Thirteen leads rise through a fixed tube in the middle of a robot's turning turret. A hood on the turret must cover the tube's mouth and hold the leads.

Datum: the turret's milled pad and the turning axis; x forward, y left.
- The tube is Ø48. With its rubber lip it stands 4.5 mm above the pad. It stays still while the hood turns ±167° round it.
- Four leads (two Ø11, two Ø6) leave upward, nine leave to the right. Each group has an M32 × 1.5 cable gland with an 11 mm thread. The right one is centred at x 0, 29 mm above the pad.
- The pad has M5 threads at (22.5, −33) and (−24, 34).
- A motor's flat side stands 33 mm from the axis, toward the back and 14° to the right. The pad ends at x 31.5 and y 50, its front left corner rounded to R31.5.
- Dust and splashes outside, so the hood lies on liquid gasket, which is not drawn; 300 a year.

The hood has to grip the leads and never touch the tube. A Ø52 bore leaves 2 mm all round the Ø48 tube, and its 49 mm depth gives the leads room to part toward the two glands.

I mill it from a block of 6061. The glands screw straight into its thick walls. A sheet box could hold them with locknuts, but it would need tightly welded corners and feet for the screws. The roof is 9 mm thick and the right wall 14 mm at its thinnest, so both hold most or all of the 11 mm gland thread. Toward the motor and the pad's front edge there is little room, so the sides there come down to 4.6 and 5 mm, and the outline stays within x ±31.

The top gland sits 9 mm forward of the axis. Two M5 screws pass through the full 58 mm height at opposite corners, where the block is solid beside the bore. Their heads are on top, so the hood can be lifted off from above.

The part in build123d (millimetres):

```python
"""Lead hood. It turns with the turret, clear of the fixed tube; its two glands grip every lead that comes up through the tube. z runs up the turning axis, and the pad lies at z = 56."""

import math
from build123d import *

CLEAR = {3: 3.4, 4: 4.5, 5: 5.5, 6: 6.6, 8: 9, 10: 11, 12: 13.5, 16: 18}
LEAD_IN = 0.5
J1_MOTOR_FACE = 56
HOOD = [(-22, -40, 3), (31, -40, 5), (31, 41, 31), (-31, 41, 6), (-31, -2, 30)]  # over the cable tube's mouth: x, y, radius
HOOD_BORE, HOOD_ROOF, HOOD_TOP = 52, 105, 114
HOOD_SCREWS = [(22.5, -33), (-24, 34)]
SIDE_GLAND_AT, TOP_GLAND_AT = (0, 85), (9, 0)
GLAND = 32
UNIT = {"x": Vector(1, 0, 0), "y": Vector(0, 1, 0), "z": Vector(0, 0, 1)}
ACROSS = {"x": Plane.YZ, "y": Plane.XZ, "z": Plane.XY}
CENTRE = [(0, 0)]


def point(axis, at, t):
    """The point at t on the line along axis; at gives the two other coordinates in order."""
    return Vector({"x": (t, *at), "y": (at[0], t, at[1]), "z": (*at, t)}[axis])


def spot(axis, at, t, way=1):
    """A place on that line whose z points along it, or against it."""
    return Plane(point(axis, at, t), ACROSS[axis].x_dir, UNIT[axis] * way).location


def spots(axis, places, t, way=1):
    return [spot(axis, at, t, way) for at in places]


def outline(corners):
    """A face from corners (x, y) or (x, y, radius)."""
    points, runs = [Vector(c[0], c[1]) for c in corners], []
    for k, corner in enumerate(corners):
        here, radius = points[k], corner[2] if len(corner) > 2 else 0
        back, on = (points[k - 1] - here).normalized(), (points[(k + 1) % len(points)] - here).normalized()
        half = math.radians(back.get_angle(on)) / 2
        if radius:
            leg = radius / math.tan(half)
            runs.append((here + back * leg, here + (back + on).normalized() * radius * (1 / math.sin(half) - 1), here + on * leg))
        else:
            runs.append((here,))
    edges = []
    for run, after in zip(runs, runs[1:] + runs[:1]):
        if len(run) == 3:
            edges.append(Edge.make_three_point_arc(*run))
        if (after[0] - run[-1]).length > 1e-6:
            edges.append(Edge.make_line(run[-1], after[0]))
    return Face(Wire(edges))


def prism(corners, axis, start, end, draft=0, edge=0, mode=Mode.ADD):
    """Extrudes an outline along an axis, with draft and a rounded far edge if given."""
    place = Pos(UNIT[axis] * start) * ACROSS[axis].location
    way = UNIT[axis] * math.copysign(1, end - start)
    face = place * outline(corners)
    face = face if face.normal_at().dot(way) > 0 else -face
    solid = extrude(face, abs(end - start), dir=way, taper=draft, mode=Mode.PRIVATE).solid()
    if edge:
        solid = solid.fillet(edge, max(solid.faces(), key=lambda f: f.center().dot(way)).edges())
    add(solid, mode=mode)
    return solid


def turned(profile, axis="z", places=CENTRE, edge=0, mode=Mode.ADD):
    """Revolves a profile of (diameter, along) or (diameter, along, radius); edge breaks its square outside corners."""
    profile = [p for p, before in zip(profile, profile[-1:] + profile) if p[:2] != before[:2]]
    points = [Vector(p[0] / 2, p[1]) for p in profile]
    turn = sum(a.cross(b).Z for a, b in zip(points, points[1:] + points[:1]))
    corners = []
    for k, here in enumerate(points):
        a, b = (here - points[k - 1]).normalized(), (points[(k + 1) % len(points)] - here).normalized()
        if edge and here.X and abs(a.dot(b)) < 1e-6 and a.cross(b).Z * turn > 0:
            corners += [tuple(here - a * edge)[:2], tuple(here + b * edge)[:2]]
        else:
            corners.append((here.X, here.Y, *profile[k][2:]))
    solid = revolve(Plane.XZ * outline(corners), Axis.Z, mode=Mode.PRIVATE).solid()
    add([solid.moved(place) for place in spots(axis, places, 0)], mode=mode)


def steps(outside, inside=()):
    """A turned profile from runs of (diameter, from, to), both listed the same way."""
    rim = [(d, t) for d, *ends in outside for t in ends]
    bore = [(d, t) for d, *ends in inside for t in ends] or [(0, rim[0][1]), (0, rim[-1][1])]
    return rim + bore[::-1]


def rod(d, start, end, axis="z", places=CENTRE, bore=0, edge=0, mode=Mode.ADD):
    turned(steps([(d, start, end)], [(bore, start, end)]), axis, places, edge, mode)


def drill(d, start, end, axis="z", places=CENTRE):
    rod(d, start, end, axis, places, mode=Mode.SUBTRACT)


def seat(runs, axis="z", at=(0, 0), pilots=(0,)):
    """A stepped bore; the runs that take a spigot, bearing or seal have a lead-in."""
    profile = [(0, runs[0][1])]
    for k, (d, start, end) in enumerate(runs):
        mouth = [(d + 2 * LEAD_IN, start), (d, start + math.copysign(LEAD_IN, end - start))] if k in pilots else [(d, start)]
        profile += [*mouth, (d, end)]
    turned(profile + [(0, runs[-1][2])], axis, [at], mode=Mode.SUBTRACT)


with BuildPart() as part:
    prism(HOOD, "z", J1_MOTOR_FACE, HOOD_TOP)
    seat([(HOOD_BORE, J1_MOTOR_FACE, HOOD_ROOF)])
    drill(GLAND, HOOD_ROOF, HOOD_TOP, places=[TOP_GLAND_AT])
    drill(GLAND, HOOD[0][1], 0, "y", [SIDE_GLAND_AT])
    drill(CLEAR[5], J1_MOTOR_FACE, HOOD_TOP, places=HOOD_SCREWS)

result = part.part
```
